Behind each track of a carrier hangs a rubber mud flap. It needs something to press its top edge evenly against the frame, so that it doesn't tear at its two bolts. Positions are from the midpoint between the bolts.

- Frame: a cross tube 25.4 mm high with corner radii of 4.5, centred on the bolts.
- Flap: 230 wide, 5 mm thick, top edge 12.7 above the bolts.
- Bolts: two M6 × 20 at ±77. Their nuts' threads begin 5 mm inside the tube's face.
- The track throws mud and stones at the flap, and it can snag when reversing.
- Flaps are changed in the field.
- Two a vehicle, so 4,000 a year.

The rubber is gripped along its whole width, so the strip is 230 mm long, the same as the flap. At 24 mm high it covers the whole 16.4 mm flat of the tube's face and stays within the tube's height.

Thickness is a balance. The ends reach 38 mm past the bolts and have to press there too, which asks for stiffness. But the 20 mm bolt also passes 5 mm of rubber and 5 mm of plain nut. At 3.04 mm, about 7 mm of thread is still engaged, more than one diameter.

It is S235 sheet, laser-cut flat, with two 7 mm holes and 3 mm corner radii that don't cut the rubber. Tumbling and powder coat finish it.

The model, in build123d:

```python
"""Flap strip."""

from build123d import *

SHEET = 3.04
CLEAR = {3: 3.4, 4: 4.5, 5: 5.5, 6: 7, 8: 9, 10: 11}
LEFT, RIGHT = SIDES = (1, -1)
CROSS_BOLT_U = 77
FLAP_HALF = 115
FRONT = Plane.XZ
Y = (0, 1, 0)


def outline(plane, points):
    """A polygon; a third number rounds that corner."""
    with BuildSketch() as sketch:
        area = sum(a[0] * b[1] - a[1] * b[0] for a, b in zip(points, points[1:] + points[:1]))
        Polygon(*[point[:2] for point in (points if area > 0 else points[::-1])], align=None)
        for a, b, r in (point for point in points if len(point) == 3):
            fillet(sketch.vertices().sort_by_distance((a, b))[0], r)
    return plane * sketch.sketch


def panel(plane, a0, a1, b0, b1, r=0):
    """A rectangle between two pairs of edges."""
    return outline(plane, [(a, b, r) if r else (a, b) for a, b in ((a0, b0), (a1, b0), (a1, b1), (a0, b1))])


def circles(plane, d, centres):
    with BuildSketch() as sketch:
        with Locations(*centres):
            Circle(d / 2)
    return plane * sketch.sketch


with BuildPart() as strip:
    extrude(panel(FRONT, -FLAP_HALF, FLAP_HALF, -12, 12, 3), SHEET, dir=Y)
    extrude(circles(FRONT, CLEAR[6], [(k * CROSS_BOLT_U, 0) for k in SIDES]), SHEET, both=True, mode=Mode.SUBTRACT)

result = strip.part
```
